- Top of a robot's camera mast: holds the motor that pans the head.
- Datum: upper end of the mast tube, heights upward.
- Tube: 104 mm outside, bored to 97 mm for 21 mm, with three countersunk M4 × 10 screws at 120°, 10 mm down, through 3.5 mm of wall.
- Pan motor: 72 mm across, 33 mm high, upright. Four M3 threads, 7 mm deep, lie in its underside on a 64 mm circle; its leads leave there at radius 19 to 21.
- A turning head, 122 mm across, sits directly on the motor and must clear this piece.
- The motor should be hidden.
- Load: 5 N·m of pan torque, and a sideways push of 100 N at the top.
- 30 a year.

A cup with a floor does all of it: the floor carries the motor and the rim hides it. Every face is round, so it is turned from thick 6061 tube and then drilled.

The floor is 6 mm thick, from 7 to 13. M3 × 12 screws from below get 6 mm of the motor's thread. A 52 mm hole in the floor lets the leads out at radius 21. The motor's top comes to 13 + 33 = 46 mm, so the rim stops at 45 and the head turns 1 mm above it. Outside, the collar flares from 104 to 122 mm to meet tube and head flush.

The spigot is 96.9 mm across and 20 long. Its wall is 6.4 mm, enough thread for the M4 screws. The pan torque puts only 5 / (4 × 0.032) = 39 N on each M3.

CAD program (CadQuery, mm):

```python
"""Mast collar."""

import math
import cadquery as cq

EASY = 0.05  # a side: large spigots and driving flats
LEAD = 0.5  # lead-in chamfer
CLEAR = {3: 3.4}
MAST_R, MAST_BORE, SPIGOT, COLLAR, COLLAR_R, ROOM = 52, 48.5, 20, 45, 61, 42
WEB = (7, 13)
PAN_SCREWS = 32

MAST_SPIGOT = MAST_BORE - EASY

# The flare meets the collar's wall in a radius
FLARE_Z, FLARE_RADIUS = 30, 30
flare = math.atan2(COLLAR_R - MAST_R, FLARE_Z)
leg = FLARE_RADIUS * math.tan(flare / 2)

collar = (
    cq.Workplane("XZ")
    .moveTo(ROOM + 1, -SPIGOT)
    .lineTo(MAST_SPIGOT - LEAD, -SPIGOT)
    .lineTo(MAST_SPIGOT, -SPIGOT + LEAD)
    .lineTo(MAST_SPIGOT, 0)
    .lineTo(MAST_R, 0)
    .lineTo(COLLAR_R - leg * math.sin(flare), FLARE_Z - leg * math.cos(flare))
    .tangentArcPoint((COLLAR_R, FLARE_Z + leg), relative=False)
    .lineTo(COLLAR_R, COLLAR - LEAD)
    .lineTo(COLLAR_R - LEAD, COLLAR)
    .lineTo(54 + LEAD, COLLAR)
    .lineTo(54, COLLAR - LEAD)
    .lineTo(54, 32)
    .lineTo(48, WEB[1])
    .lineTo(26, WEB[1])
    .lineTo(26, WEB[0] + 1)
    .lineTo(26 + 1, WEB[0])
    .lineTo(ROOM, WEB[0])
    .lineTo(ROOM, -SPIGOT + 1)
    .close()
    .revolve(360, (0, 0, 0), (0, 1, 0))
)

# Clearance holes for the pan screws, through the web
collar = (
    collar.copyWorkplane(cq.Workplane("XY"))
    .polarArray(PAN_SCREWS, 45, 360, 4)
    .circle(CLEAR[3] / 2)
    .cutThruAll()
)

# M4 threads through the spigot's wall
spigot_hole = cq.Workplane("YZ", origin=(0, 0, -SPIGOT / 2)).circle(4 / 2).extrude(MAST_R)
for a in (0, 120, 240):
    collar = collar.cut(spigot_hole.rotate((0, 0, 0), (0, 0, 1), a))

result = collar
```
